- Holds the front end of an air cylinder that opens and shuts a gripper arm.
- Datum: the cylinder's axis, which is level.
- It hangs from the edge of a 25 mm steel cross plate whose underside is 40 mm above the axis.
- The cylinder's nose is a 45 mm round collar. Round it are four M8 threads on a 56.5 mm square.
- Beside it, a frame tube begins 55 mm from the axis.
- Push and pull along the axis, up to 1,870 N, every few seconds.
- Two in each machine, eight a year.

The force acts 40 mm below the cross plate, so this part is a short cantilever with 1,870 × 40 = 75 N m at its root.

At 90 mm wide and 12 mm thick it sees 75,000 / (90 × 12² / 6) = 35 MPa there. Plain S235 bears that all day, but the root is also the toe of a weld, where the whole swing from push to pull counts: 70 MPa, against the 59 MPa or so that such a toe bears without end. So the plate as drawn can crack there in time. Before it is made it must become 15 mm thick, which brings the swing down to 2 × 75,000 / (90 × 15² / 6) = 44 MPa. The screws are then M8 × 30, and the cylinder sits 3 mm further back, which the thread of its rod takes up. The width leaves 10 mm to the frame tube.

It is 110 mm high. The top is flush with the cross plate, so the full 25 mm edge can be welded, and the bottom lies 17 mm below the lower screws. A 45.5 mm hole centres the collar, and four 9 mm holes take M8 screws. The plate is laser-cut and drilled flat, then welded and painted with the lift frame.

CAD program (build123d, mm):

```python
"""Cylinder plate. The origin is the middle of the face that the cylinder sits on, and y is up; the cylinder's axis runs along z, 10 mm below the origin."""

from build123d import *

def grid(dx, dy, x=0, y=0):
    """The corners of a rectangle about x, y; a pair if one side is 0."""
    return sorted({(x + i * dx / 2, y + j * dy / 2) for i in BOTH for j in BOTH})


BOTH = (-1, 1)
CLEAR = {4: 4.5, 5: 5.5, 6: 6.6, 8: 9, 10: 11, 12: 13.5, 16: 17.5, 20: 22}  # ISO 273 medium
LIFT_TOP = 2910
LIFT_TUBE = (80, 60, 5)
LIFT_X = 215
POST_FOOT = (220, 140, 20)
CROSS_PLATE = (2 * LIFT_X - LIFT_TUBE[0], 160, 25)
CROSS_Z = LIFT_TOP - POST_FOOT[2] - CROSS_PLATE[2]
CYLINDER = dict(w=75, length=321, cap=40.5, screws=56.5, collar=(45, 27), rod=20, out=72, stud=32, bore=63)  # ISO 15552, 63 x 200, rod 35 longer
CYLINDER_Z = LIFT_TOP - 85
CYLINDER_PLATE = (90, 110, 12)


def plate(size, *holes, edge_break=0):
    """A rectangular plate or flat bar on z = 0; holes are (diameter, spots)."""
    length, width, thick = size
    with BuildPart() as flat:
        with BuildSketch():
            Rectangle(length, width)
            for d, spots in holes:
                with Locations(*spots):
                    Circle(d / 2, mode=Mode.SUBTRACT)
        extrude(amount=thick)
        break_edges(flat, thick, edge_break, left=lambda edge: edge.geom_type == GeomType.CIRCLE)
    return flat.part


def break_edges(sheet, thick, size, left=lambda edge: False):
    """Chamfers both sides of each cut in a sheet, but for the edges that are left square; a size of 0 gives it as it comes off the laser."""
    if size:
        across = lambda edge: abs(edge.length - thick) < 0.01
        cuts = sheet.faces().filter_by(lambda face: any(across(edge) for edge in face.edges()))
        chamfer([edge for edge in cuts.edges() if not across(edge) and not left(edge)], size)


CYLINDER_PLATE_Z = CROSS_Z + CROSS_PLATE[2] - CYLINDER_PLATE[1] / 2

y = CYLINDER_Z - CYLINDER_PLATE_Z

result = plate(CYLINDER_PLATE, (CYLINDER["collar"][0] + 0.5, [(0, y)]), (CLEAR[8], grid(CYLINDER["screws"], CYLINDER["screws"], 0, y)))
```
